The rear part of a mobile robot's top surface, on which users set fixtures. Datum: the cabinet's middle, y toward the nose.

- Cabinet outline: x = ±300, y = -500, rear corner radius 90. Toward the nose the sides curve in, at a radius of 230 about (±70, 212).
- It rests on a plate with an opening of 430 x 540 mm, centred at (0, -90). M5 threads wait at (±272, -400), (±272, -90) and (±272, 180).
- An arm stands at (0, 339). Its turning barrel is 120 mm across, and its wider foot is already bolted down below when this part goes on.
- A second piece covers the nose, from y = 339 on.
- Load: 500 N anywhere. Over the opening it may sag 0.5 mm at most, against the opening's edges.
- Nothing may stand up from the surface.
- 60 a year.

Sag sets the thickness. With 500 N in the middle of the opening, an 8 mm aluminium plate gives by about 0.0139 x 500 x 430² / 3.28 million = 0.4 mm. At 6 mm it would be 0.9 mm, over the limit.

The arm is in place first, so the plate can't drop over it. It ends at the arm's axis, 0.2 mm short of it, and slides in from the rear. A half-round of 62 mm radius leaves 2 mm round the turning barrel and covers the foot below.

Six M5 screws hold it on the threads along both sides. Their heads are countersunk 0.25 mm below the surface, so a fixture slides over them.

The outline follows the cabinet with no overhang. It is a flat piece of 5052, cut by laser and countersunk, with no bends and no tooling. Powder coating gives it a surface that wipes clean.

CAD program (build123d, mm):

```python
"""Deck. x and y start at the cabinet's middle and z at the floor, so the top surface lies at z = 800."""

from dataclasses import dataclass
from build123d import *

CLEAR = {2.5: 2.9, 3: 3.4, 4: 4.5, 5: 5.5, 6: 6.6, 8: 9}
SINK_HEAD = 2.24  # ISO 10642, times the thread
SUNK = 0.25  # countersunk heads lie this far under the surface
LENGTH, WIDTH, DECK_Z = 1000, 600, 800
END_Y = -LENGTH / 2
SIDE_X = WIDTH / 2
CORNER_R, NOSE_R = 90, 230
DECK_NOSE_Y, DECK_T = 442, 8
DECK_SCREWS = [(x, y) for x in (-272, 272) for y in (-400, -90, 180)]
ARM_Y = 339


@dataclass(frozen=True)
class Joint:
    """One size of joint. Its axis is z, its output points to -z and its neck to +x; the two axes cross at the origin."""

    name: str
    barrel: float
    neck: float
    wall: float
    out: float  # to the barrel's output end
    reach: float  # to the neck's end
    top: float  # to the top of the cap
    rim: float  # where the slanted rim crosses the axis
    slant: float
    cap_edge: float
    # All that follows lies inside
    ledge: float  # top of the shoulder that the cartridge is screwed to
    spigot: float
    spigot_len: float
    collar: float
    collar_len: float
    pocket: float
    radial_at: float
    screw: float
    screws: int
    pin: float  # two radial coiled spring pins clock each link and carry its torque; they take up the scatter of drilled holes
    gear_size: int
    gear: float
    gear_len: float
    gear_flange: float
    gear_pcd: float
    gear_screws: int
    gear_screw_len: float
    ring: float
    ring_pcd: float
    ring_holes: int
    ring_screw_len: float
    seal: float  # on the rotor shaft, in the gear's output ring
    seal_w: float
    spline: float
    wave_len: float
    wave_fit: float  # interference of the wave generator on the rotor shaft
    can: float
    can_flange: float
    can_end: float
    stator: float
    stator_len: float
    stack: float
    rotor: float
    rotor_bore: float
    bearing: str
    journal: float
    race: float
    race_w: float
    lip: float
    bore: float
    small_screw: float
    shield_pcd: float
    brake: float
    brake_len: float
    stud_pcd: float
    stud: float
    post: float
    encoder: float
    encoder_len: float
    tube: float
    tube_bore: float
    tail: float  # the tube's end, in its bearing
    tail_race: float
    tail_bearing: str
    board: float
    lead: float
    outlet: tuple  # the fused socket for the next thinner lead: its radius on the board, and its fuse in A
    coil: float  # radius of the camera lead's slack coil
    lead_z: float  # where the motor lead leaves the can
    grommet: tuple  # its hole, its bore and its length
    notch: tuple  # radius and size of the hole that lets the motor lead past the ledge
    torque: tuple  # rated and peak at the output, motor, brake: N m
    watts: int
    amps: float

    face = property(lambda s: -s.out - 1)  # where the next link seats
    gear_z = property(lambda s: s.face + s.collar_len)
    wave_z = property(lambda s: s.gear_z + s.seal_w + 1.5)
    can_z = property(lambda s: s.gear_z + s.gear_len)
    seat_z = property(lambda s: s.can_z + s.can_flange)
    front_z = property(lambda s: s.can_z + s.lip)
    rear_z = property(lambda s: s.can_end - SHIELD_PILOT)
    stator_z = property(lambda s: s.rear_z - 1 - s.stator_len)
    stack_z = property(lambda s: s.stator_z + (s.stator_len - s.stack) / 2)
    brake_z = property(lambda s: s.rear_z + s.race_w + WAVE_WASHER + s.lip)
    encoder_z = property(lambda s: s.brake_z + s.brake_len)
    board_z = property(lambda s: s.encoder_z + HEAD_T + s.stud)
    shaft_end = property(lambda s: s.encoder_z + 0.5 + s.encoder_len)
    ring_z = property(lambda s: s.shaft_end + 1)  # of the output encoder
    tail_z = property(lambda s: s.ring_z + s.encoder_len + 0.5)
    tube_end = property(lambda s: s.tail_z + TAIL_W)
    flats = property(lambda s: 0.95 * (s.journal - 1))  # they drive the brake disc
    seal_seat = property(lambda s: s.gear + 2)
    seal_depth = property(lambda s: 1 + s.collar_len / 2)
    coupler = property(lambda s: (s.stud_pcd / 2, 1.3 * s.small_screw + 2, s.board_z + BOARD_T + 2.6 * s.lead + 3))  # beside the stud at the neck
    rim_plane = property(lambda s: Plane(Pos(0, 0, s.rim) * Rot(0, -s.slant, 0)))


SHIELD_PILOT = 3
WAVE_WASHER = 1.2
HEAD_T = 2
BOARD_T = 1.6
TAIL_W = 4
LARGE = Joint(
    "Large", barrel=120, neck=118, wall=5, out=67, reach=69, top=90, rim=34, slant=24, cap_edge=10,
    ledge=-6, spigot=100, spigot_len=12, collar=104, collar_len=8, pocket=86, radial_at=6, screw=4, screws=8, pin=5,
    gear_size=25, gear=110, gear_len=34, gear_flange=20, gear_pcd=102, gear_screws=12, gear_screw_len=35, ring=85, ring_pcd=77, ring_holes=16, ring_screw_len=16, seal=32, seal_w=4,
    spline=62, wave_len=10, wave_fit=0.04, can=92, can_flange=6, can_end=23, stator=76, stator_len=35, stack=25, rotor=46, rotor_bore=30,
    bearing="6805", journal=25, race=37, race_w=7, lip=1.5, bore=20, small_screw=3, shield_pcd=84,
    brake=70, brake_len=14, stud_pcd=60, stud=13, post=24, encoder=40, encoder_len=3.5, tube=18, tube_bore=15, tail=17, tail_race=23, tail_bearing="6703",
    board=88, lead=5, outlet=(37.5, 10), coil=20, lead_z=17, grommet=(8, 5, 7.5), notch=(50, 9), torque=(130, 180, 1.8, 1.5), watts=570, amps=12)


def drilled(places, d, depth):
    with Locations(*places):
        Hole(d / 2, depth)


def countersunk(places, d, depth):
    with Locations(*places):
        CounterSinkHole(CLEAR[d] / 2, SINK_HEAD * d / 2 + SUNK, depth, counter_sink_angle=90)


def plan(inset, tip, z=0):
    """The cabinet's outline."""
    x = SIDE_X - inset
    with BuildSketch() as outline:
        with BuildLine():
            FilletPolyline((-x, 0), (-x, END_Y + inset), (x, END_Y + inset), (x, 0), radius=CORNER_R - inset)
            FilletPolyline((x, 0), (x, tip - inset), (-x, tip - inset), (-x, 0), radius=NOSE_R - inset)
        make_face()
    return Pos(0, 0, z) * outline.sketch


way = -1
screws = DECK_SCREWS

with BuildPart() as part:
    extrude(plan(0, DECK_NOSE_Y, DECK_Z - DECK_T), DECK_T, dir=(0, 0, 1))
    split(bisect_by=Plane((0, ARM_Y + way * 0.2, 0), z_dir=(0, way, 0)))
    drilled([(0, ARM_Y, DECK_Z)], LARGE.barrel + 4, DECK_T)
    countersunk([(x, y, DECK_Z) for x, y in screws], 5, DECK_T)

result = part.part
```
